A ball machine's control panel sits sunk in the back of its case, tilted up toward the user. This part is the recess, fitted from inside the case.

- Datum: the middle of the panel's seat, x across, y up the panel, z toward the user.
- Panel: 160 × 138, fixed by M4 screws at (±72, ±60). Electronics on its back, 128 × 92, must pass through the seat.
- Case: 3 mm wall with an opening of 168 × 156 as seen along z, routed with corners of radius 10. Its inner face stands about 15° to the seat: 23 in front of it at the middle, 43 at the top edge of the opening and 2 at the bottom.
- M3 screws come in through the case wall at (±60, ±88).
- Loads are thumbs on a keypad. Sun and dust; 2,000 a year.

The recess is a wedge, since the seat and the case wall stand 15° apart: a shallow tray 2 deep at the bottom and 43 at the top. I mould it in ABS with 3 mm walls. Plain ABS fades and turns brittle in the sun, so before it is made the material must change to ASA, which moulds much like it. The sides open toward the user by 1° so that it leaves the mould.

Its room starts at 168 × 156 on the seat, to match the opening, so the case's edge and the tray's sides meet without a step to speak of. The rim is cut to the slope of the case's inner face and butts against it.

Lips, 4 thick, stand out above and below the tray and lie flat behind the case wall. They take press-in inserts for the M3 screws.

The seat has a 136 × 102 window, which passes the electronics with 4 to 5 to spare each side and leaves a ledge under the panel's edge. Four 6 mm holes in the ledge take M4 inserts.

The model, in build123d:

```python
"""Panel well. z = 0 is its floor, on which the panel lies."""

from math import cos, radians, sin
from build123d import *

SIDES = (-1, 1)
SMALL_INSERT_D = 4.5                          # the hole for an M3 insert
CASE_WALL = 3
C_FOOT = ([(-287, 174, 28), (-150, 174, 28), (80, 172, 28), (276, 161, 28)], 136, 2.6, 30)
C_SKIRT = ([(-285, 171, 84), (-200, 171, 106), (-50, 167, 166), (90, 165, 210), (272.1, 156, 222)], 134, 2.6, 28)
CUT_R = 10                                    # the corners that the router leaves
PANEL_Y, PANEL_Z, PANEL_TILT = 246, 280, 16
WELL, PANEL_OPENING = (168, 156), (136, 102)
WELL_LIP, WELL_SCREWS = (140, 190, 4), [(x * 60, y * 88) for x in SIDES for y in SIDES]   # a two-part mould couldn't free the well if it were one with the case, so it is screwed in
JACK_X = 60
JACK_Z = 160
PANEL_SCREWS = [(x * 72, y * 60) for x in SIDES for y in SIDES]


def facing(origin, z_dir, x_dir=None):
    return Location(Plane(origin, x_dir=x_dir, z_dir=z_dir))


def polar(r, angle):
    return r * cos(radians(angle)), r * sin(radians(angle))


def pierce(d, points, way, deep=12):
    """Holes through the wall at each point, along way."""
    with Locations(*[facing(p, way) for p in points]):
        Cylinder(d / 2, deep, mode=Mode.SUBTRACT)


PANEL_PLANE = Plane((0, PANEL_Y, PANEL_Z), x_dir=(-1, 0, 0), z_dir=(0, *polar(1, PANEL_TILT)))
TAIL_FOOT, TAIL_TOP = (Vector(0, row[0][-1][0], row[0][-1][2]) for row in (C_FOOT, C_SKIRT))
JACK_PLANE = Plane(TAIL_FOOT + (TAIL_TOP - TAIL_FOOT) * ((JACK_Z - TAIL_FOOT.Z) / (TAIL_TOP - TAIL_FOOT).Z) + (JACK_X, 0, 0),
                   x_dir=(-1, 0, 0), z_dir=(TAIL_TOP - TAIL_FOOT).cross(Vector(1, 0, 0)))
WELL_SEATS = [Plane(Axis(PANEL_PLANE.from_local_coords(at), PANEL_PLANE.z_dir).intersect(JACK_PLANE), JACK_PLANE.x_dir, JACK_PLANE.z_dir) for at in WELL_SCREWS]
WELL_RIM = Plane(PANEL_PLANE.location.inverse() * JACK_PLANE.offset(-CASE_WALL).location)     # the inside of the case's tail, in the panel's frame
WELL_PILOTS = [PANEL_PLANE.to_local_coords(seat.offset(-CASE_WALL).origin) for seat in WELL_SEATS]


def well_room(wall=0):
    with BuildPart() as room:
        with BuildSketch(Plane.XY.offset(-wall)):
            RectangleRounded(WELL[0] + 2 * wall, WELL[1] + 2 * wall, CUT_R + wall)
        extrude(amount=60, taper=-1)
        fillet(room.edges().group_by(Axis.Z)[0], 2 + wall)
    return room.part


drilled = True

with BuildPart() as well:
    with BuildSketch(Plane.XY.offset(-12)):
        RectangleRounded(*WELL_LIP[:2], 6)
    extrude(amount=70, taper=-1)
    split(bisect_by=WELL_RIM.offset(-WELL_LIP[2]))
    add(well_room(CASE_WALL))
    split(bisect_by=WELL_RIM, keep=Keep.BOTTOM)
    add(well_room(), mode=Mode.SUBTRACT)
    with BuildSketch():
        RectangleRounded(*PANEL_OPENING, 6)
        with Locations(*PANEL_SCREWS):
            Circle(3)
    extrude(amount=-CASE_WALL, mode=Mode.SUBTRACT)
    if drilled:
        pierce(SMALL_INSERT_D, WELL_PILOTS, WELL_RIM.z_dir)

result = well.part
```
